Under a mower's deck plate, a pair of these stiffens the sheet beneath a 35 kg engine that shakes at 19 and 38 Hz, and fences in a drive belt; 600 are needed a year. Measured from the crankshaft with x rearward, each runs from a cross rib at x -120 to the deck's curved rear wall, which it meets at about x 418. The engine pulley reaches 65.8 mm sideways and 33.6 mm below the plate, the engine's bolt heads begin 78.8 mm from the middle, the hub of the cutter turns 59 mm below the plate, and a tray of 1.9 mm sheet that closes the belt's room from below is held from outside by M6 x 12 bolts 27.6 mm under the plate.

There is a gap of only 13 mm between pulley and bolt heads, so the rib is a flat bar on edge. In 4.76 mm S235, with its inner face 71 mm from the middle, it leaves 5 mm to the pulley and 3 to the heads.

Depth gives the stiffness. At 38 mm it also covers the pulley's lower face by 4 mm and stays well above the cutter's hub. Welded to plate, cross rib and rear wall, I expect the engine to bounce at about 30 Hz, between its two shaking frequencies. That is an estimate to be measured.

Nuts inside would crowd the belt, so the three M6 holes are tapped in the rib itself. Each screw still sticks out 5 mm inside, which is why the holes are at x -100, 140 and 380, away from the engine pulley's widest point. The outline is laser cut, 538 mm long with square ends.

CAD program (CadQuery, mm):

```python
"""Long rib, drawn lying flat: x runs rearward from the crankshaft, y up from the deck plate's underside, z through the thickness.

DECK_Z and GUARD_BOLT_Z are heights above the ground.
"""

from math import sqrt
import cadquery as cq

PLATE = 3.42
STOUT = 4.76
DECK_Z = 255
DECK_UNDER = DECK_Z - PLATE
REAR_ARC = (425, 800, 26, 100)
CROSS_RIB_X = -120
LONG_RIB_Y = 71
LONG_RIB_H = 38
GUARD_BOLT_XS = (-100, 140, 380)
GUARD_BOLT_Z = 224

LONG_RIB_END = REAR_ARC[0] - REAR_ARC[1] + sqrt((REAR_ARC[1] - PLATE) ** 2 - (LONG_RIB_Y + STOUT) ** 2)

# A pair runs from the cross rib to the rear wall, under the engine, and walls the belt in
result = (
    cq.Workplane("XY")
    .box(LONG_RIB_END - CROSS_RIB_X, LONG_RIB_H, STOUT, centered=False)
    .translate((CROSS_RIB_X, -LONG_RIB_H, 0))
    .faces(">Z")
    .workplane(origin=(0, 0, 0))
    .pushPoints([(x, GUARD_BOLT_Z - DECK_UNDER) for x in GUARD_BOLT_XS])
    .hole(6)
)
```
